A carriage grips a beam between two upper and two lower V rollers. The lower rollers must be adjustable to take up play, and this piece carries one of them. Heights are from the carriage plate's face.

- An M6 screw stands out of the plate; a washer and lock nut on it clamp the whole stack.
- The roller's bearing is 10 × 26 × 12 mm, with its middle at 15 mm.
- Only the bearing's inner ring may be clamped.
- The roller's near face is at 7.5 mm, and a spanner must fit below it.
- The roller's axis must shift at least 0.5 mm up or down.
- Load up to 400 N along the screw.
- Two per machine, 1,200 a year.

Turning the piece about its screw should move the roller, so the hole lies 0.7 mm off the centre of the bearing's journal. That gives 0.7 mm each way from the middle. The 6.1 mm hole still leaves 1.25 mm of wall in the 10 mm journal.

It is turned and parted from 19 mm hexagon bar in free-cutting steel, so the spanner's flats come with the bar. The hexagon is 6 mm high and stays 1.5 mm clear of the roller. Above it a 12.8 mm collar rises to 9 mm and touches only the inner ring.

The journal ends at 20.8 mm, 0.2 short of the bearing's far face, so the washer clamps the ring and not the bush. The off-centre hole is drilled in a jig, which saves a second lathe set-up.

The part in CadQuery (millimetres):

```python
"""Eccentric bush."""

import math

import cadquery as cq

TRACK_Y = 52
PLATE_Y = (27, 37)
ECCENTRIC = 0.7
ROLLER_BEARING = (10, 26, 12)
ROLLER_FOOT = 19

offset_by = ECCENTRIC

shoulder = TRACK_Y - ROLLER_BEARING[2] / 2 - PLATE_Y[1]
end = shoulder + ROLLER_BEARING[2] - 0.2

# A half section (radius, z), revolved about z.
turned = (
    cq.Workplane("XZ")
    .polyline([(0, 0), (6.4, 0), (6.4, shoulder), (5, shoulder), (5, end - 0.3), (4.7, end), (0, end)])
    .close()
    .revolve(360, (0, 0, 0), (0, 1, 0))
)
hole = cq.Workplane("XY").center(offset_by, 0).circle(6.1 / 2).extrude(end)

bush = (
    cq.Workplane("XY")
    .polygon(6, ROLLER_FOOT / math.cos(math.radians(30)))
    .extrude(shoulder - 3)
    .union(turned)
    .cut(hole)
)

result = bush
```
